This frame joins four legs and a mast into a small outdoor test rover. Datum: centre of the deck's top, x forward, z up.

- Legs, on the diagonals: each ends in a tongue 10 × 12 × 6.5 mm reaching inward from 108 mm out, underside at z = 0, with a 1.3 mm vee key below. Its foot runs 11 mm further out. Two M3 screws stand 113.5 mm out, 4.8 mm to each side.
- Mast: removable 12 × 10 mm tube, lower end at z = -12, wires inside; M3 clocking screw from -y at z = 33.
- Wiring: a connector 11.2 wide, 4.2 high and 12 long on the underside along each diagonal, from 48 mm out. A 2.5 mm cable tie holds its wires 80 mm out.
- Markers: 16 mm square bases, centred 100 mm out on all diagonals but front left, and 72.8 mm out at the rear and right.

A wheel pushes up with 7 N, 368 mm out. The mast takes 3.5 N sideways at z = 500. Legs and frame together should give 3 to 5 mm per newton at a wheel. Two a year.

The frame has to be springy at the wheels yet hold a tall mast, and two a year rule out tooling. I sinter it in PA12, lying flat so that the arms bend along the layers.

Four flat arms, 25 mm wide and 3 mm thick, form an X. Near the corner a 7 N bump gives 7 × 283 = 1980 N mm. The plate alone would see 53 MPa, above PA12's 48. A 2.4 mm rib, about 10 mm high there, and a 4 mm keel bring it to about 16 MPa. The ribs sweep up to 45 mm at the mast.

The mast stands 57 mm deep in a 12.2 mm bore. A slit band under the deck clamps it, so no fastener crosses the wires, which leave over a rounded edge.

Corner pockets take the tongues, and a groove takes each key. Two jaws and two end stops under each arm hold its connector. Thin bars and diagonals tie the arms together.

The part in CadQuery (millimetres):

```python
"""Frame. z = 0 is the deck's top; DECK_Z, MAST_Z, PIN_Z and CLAMP_Z are heights above the ground."""

import math
import cadquery as cq

DECK_Z = 147
PLAY = 0.2  # a side, round printed pieces
M3_CLEAR = 3.4
M3_INSERT = 4
DECK, DECK_T = 165, 3
EDGE_W, UPSTAND_W, UPSTAND_H = 4.5, 1.5, 3
ARM_W, ARM_R = 25, 108
BAR_W, BRACE_W, BRACE_AT = 4, 2.2, 80
PAD, SIDE_PAD = 16, 12
RIB_T, RIB_WAIST, RIB_FOOT = 2.4, 16, 4
RIB_TOP = (9, 45), (50, 20), (92, 9)  # radius and height of the ribs' sweep
BLOCK_H = 9
KEEL_H, KEEL_R = 4, 20  # under the arms
SHELF_L, SHELF_W, SHELF_T = 11, 17.6, 6.5
TONGUE_L, TONGUE_W, FOOT_T = 10, 12, 6.5  # tongue and foot are one slab
FOOT_KEY = 1.3  # a vee under tongue and foot, which the screws draw into its groove
FOOT_SCREWS = (5.5, -4.8), (5.5, 4.8)
LINK_R = 48
LINK_L = 11.2
LINK_W = 4.2
LINK_MATED = 12
LINK_Z = -DECK_T - KEEL_H - LINK_W / 2
JAW_L, JAW_T, JAW_BARB = 6, 1.5, 0.35  # the clip that holds the connector under each arm
LINK_STOP = 1.4  # its end stops catch the housings' upper edges, and the row of wires passes under them
MAST_Z = 135
BOSS_D, MAST_SEAT, STOP_BORE, STOP_T = 17, 12.2, 10.4, 2
PIN_Z = (180, 566)
PIN_SEAT = 10.3
PIN_BOSS = 7.6
CLAMP_Z, CLAMP_H, CLAMP_W, CLAMP_OFF = (139.5, 555), 7, 15, 9  # a slit band grips each end, with its screw beside the tube
CLAMP_TURN, SLIT_W, BAND_CUT = (90, 0), 2, 1
TIE_W = 2.5
TIE_T = 1
TIE_BAR = 2
TIE_R = 80
TIE_Z = -DECK_T - KEEL_H - TIE_T - 1 - TIE_BAR / 2


def turned(shape, angle):
    """The shape, turned about the mast's axis."""
    return shape.rotate((0, 0, 0), (0, 0, 1), angle)


def clamp_place(shape, k):
    """The band at the mast's lower (0) or upper (1) end: x runs through its slit, y along its screw."""
    return turned(shape, CLAMP_TURN[k]).translate((0, 0, CLAMP_Z[k] - DECK_Z))


def plan(height):
    """The deck's outline, a square with its corners cut off across the arms."""
    return cq.Workplane().rect(DECK, DECK).extrude(height).edges("|Z").chamfer(DECK - ARM_R * math.sqrt(2))


arms = (45, 135, 225, 315)
top, end = RIB_TOP[0][1], MAST_Z - DECK_Z

# four ribs that sweep up to the mast
rib_l = 2 * (ARM_R - PAD + 2)
star = (
    cq.Workplane()
    .rect(rib_l, RIB_T)
    .extrude(top)
    .union(cq.Workplane().rect(RIB_T, rib_l).extrude(top))
    .edges("|Z")
    .edges(cq.selectors.BoxSelector((-RIB_T, -RIB_T, 0), (RIB_T, RIB_T, top)))
    .fillet(RIB_WAIST)
)
sweep = (
    cq.Workplane("XZ")
    .moveTo(*RIB_TOP[0])
    .threePointArc(RIB_TOP[1], RIB_TOP[2])
    .lineTo(RIB_TOP[2][0], BLOCK_H - 0.5)
    .lineTo(ARM_R, BLOCK_H - 0.5)
    .lineTo(ARM_R, 0)
    .lineTo(0, 0)
    .lineTo(0, top)
    .close()
    .revolve(360, (0, 0), (0, 1))
)
crown = turned(star, 45).intersect(sweep)

windows = cq.Workplane().rect(DECK - 2 * EDGE_W, DECK - 2 * EDGE_W).extrude(-DECK_T)
for angle in (0, 90):
    windows = windows.cut(turned(cq.Workplane().rect(2 * DECK, ARM_W).extrude(-DECK_T), angle + 45))
    windows = windows.cut(turned(cq.Workplane().rect(DECK, BAR_W).extrude(-DECK_T), angle))
brace = cq.Workplane().center(BRACE_AT / math.sqrt(2), 0).rect(BRACE_W, DECK).extrude(-DECK_T)
side_pad = cq.Workplane().center((DECK - SIDE_PAD) / 2, 0).rect(SIDE_PAD, PAD).extrude(-DECK_T)
for angle in arms:
    windows = windows.cut(turned(brace, angle)).cut(turned(side_pad, angle - 45))
windows = (
    windows.edges("|Z")
    .filter(
        lambda e: min(abs(e.Center().x), abs(e.Center().y)) > PAD
        or math.hypot(e.Center().x, e.Center().y) < 2 * PAD
    )
    .fillet(1.2)
)

# corner block, with the shelf that a shoulder stands on
block = (
    cq.Workplane(origin=(0, 0, -1))
    .moveTo(ARM_R - (PAD + 4) / 2, 0)
    .rect(PAD + 4, ARM_W - 1)
    .workplane(offset=BLOCK_H + 1)
    .moveTo(ARM_R - PAD / 2, 0)
    .rect(PAD, PAD)
    .loft(combine=True)
)
shelf = cq.Workplane(origin=(ARM_R - PAD, 0, -SHELF_T)).box(
    PAD + SHELF_L, SHELF_W, SHELF_T, centered=(False, True, False)
)
keel = cq.Workplane(origin=(KEEL_R, 0, -DECK_T - KEEL_H)).box(
    ARM_R - PAD - KEEL_R, RIB_T, KEEL_H, centered=(False, True, False)
)
# a gap in a rib along x, and a round bar across it for a cable tie
tie_h = TIE_BAR + 2 * (TIE_T + 1)
tie = (
    cq.Workplane()
    .box(TIE_W + 5, RIB_T, tie_h)
    .cut(cq.Workplane().box(TIE_W + 1, RIB_T + 1, tie_h))
    .union(cq.Workplane("YZ").circle(TIE_BAR / 2).extrude((TIE_W + 4) / 2, both=True))
    .translate((TIE_R, 0, TIE_Z))
)
block = block.union(shelf).union(keel).union(tie)
for x in (-1 - PLAY, LINK_MATED + 1 + PLAY):  # end stops keep the connector mated
    block = block.union(
        cq.Workplane(origin=(LINK_R + x, 0, -DECK_T - KEEL_H)).rect(2, RIB_T).extrude(-LINK_STOP)
    )
# and two jaws clip it under the keel
inside, barb = LINK_L / 2 + 0.1, LINK_Z - LINK_W / 2
jaw = (
    cq.Workplane("YZ", origin=(LINK_R + LINK_MATED - JAW_L - 1, 0, 0))
    .polyline([
        (inside, -DECK_T),
        (inside, barb),
        (LINK_L / 2 - JAW_BARB, barb - 0.15),
        (inside + 0.3, barb - 1.6),
        (inside + JAW_T, barb - 1.6),
        (inside + JAW_T, -DECK_T),
    ])
    .close()
    .extrude(JAW_L)
)
block = block.union(jaw).union(jaw.mirror("XZ"))

# what a shoulder's tongue, key and inserts go into
socket_x = ARM_R - TONGUE_L - 0.5
foot_key = (
    cq.Workplane("YZ", origin=(socket_x, 0, 0))
    .polyline([(-FOOT_KEY, 0), (0, -FOOT_KEY), (FOOT_KEY, 0)])
    .close()
    .extrude(ARM_R + SHELF_L - socket_x)
)
sockets = (
    cq.Workplane(origin=(socket_x, 0, 0))
    .box(TONGUE_L + 1.5, TONGUE_W + 2 * PLAY, FOOT_T + PLAY, centered=(False, True, False))
    .union(foot_key)
    .union(
        cq.Workplane()
        .pushPoints([(ARM_R + x, y) for x, y in FOOT_SCREWS])
        .circle(M3_INSERT / 2)
        .extrude(-SHELF_T)
    )
)

frame = plan(-DECK_T).union(crown)
frame = (
    frame.edges()
    .filter(lambda e: abs(e.Center().z) < 0.01 and max(abs(e.Center().x), abs(e.Center().y)) < DECK / 3)
    .fillet(RIB_FOOT)
)
frame = frame.cut(windows)
upstand = plan(UPSTAND_H).cut(
    cq.Workplane().rect(DECK - 2 * UPSTAND_W, DECK - 2 * UPSTAND_W).extrude(UPSTAND_H)
)
frame = frame.union(upstand)
for angle in arms:
    frame = frame.union(turned(block, angle)).cut(turned(sockets, angle))
frame = frame.union(
    cq.Workplane(origin=(0, 0, end - STOP_T)).circle(BOSS_D / 2).extrude(top - end + STOP_T)
)
frame = frame.cut(cq.Workplane(origin=(0, 0, end - STOP_T)).circle(STOP_BORE / 2).extrude(STOP_T))
frame = frame.faces("<Z").edges().fillet(0.7 * STOP_T)  # the looms leave over a round edge

# clamp band, clocking boss, bore and lead-in for the mast's lower end
pin = cq.Workplane("XZ", origin=(0, 0, PIN_Z[0] - DECK_Z))
frame = frame.union(pin.circle(PIN_BOSS / 2).extrude(PIN_SEAT))
frame = frame.cut(
    cq.Workplane("XZ", origin=(0, 0, PIN_Z[0] - DECK_Z)).circle(M3_INSERT / 2).extrude(PIN_SEAT)
)
clamp = (
    cq.Workplane()
    .box(CLAMP_OFF, CLAMP_W, CLAMP_H, centered=(False, True, True))
    .union(
        cq.Workplane("XZ", origin=(CLAMP_OFF, 0, 0)).circle(CLAMP_H / 2).extrude(CLAMP_W / 2, both=True)
    )
)
screw = (
    cq.Workplane("XZ", origin=(CLAMP_OFF, 0, 0))
    .circle(M3_CLEAR / 2)
    .extrude(CLAMP_W / 2, both=True)
    .union(cq.Workplane("XZ", origin=(CLAMP_OFF, 0, 0)).circle(M3_INSERT / 2).extrude(-CLAMP_W / 2))
)
slit = cq.Workplane().box(BOSS_D, SLIT_W, CLAMP_H, centered=(False, True, True))
frame = frame.union(clamp_place(clamp, 0)).cut(clamp_place(screw, 0)).cut(clamp_place(slit, 0))
for side in (-1, 1):
    band_cut = cq.Workplane(origin=(0, 0, side * (CLAMP_H + BAND_CUT) / 2)).box(
        BOSS_D, BOSS_D + 1, BAND_CUT, centered=(False, True, True)
    )
    frame = frame.cut(clamp_place(band_cut, 0))
frame = frame.cut(cq.Workplane(origin=(0, 0, end)).circle(MAST_SEAT / 2).extrude(top - end))
frame = frame.faces(">Z").edges("%CIRCLE").edges(cq.selectors.RadiusNthSelector(0)).chamfer(0.5)

result = frame
```
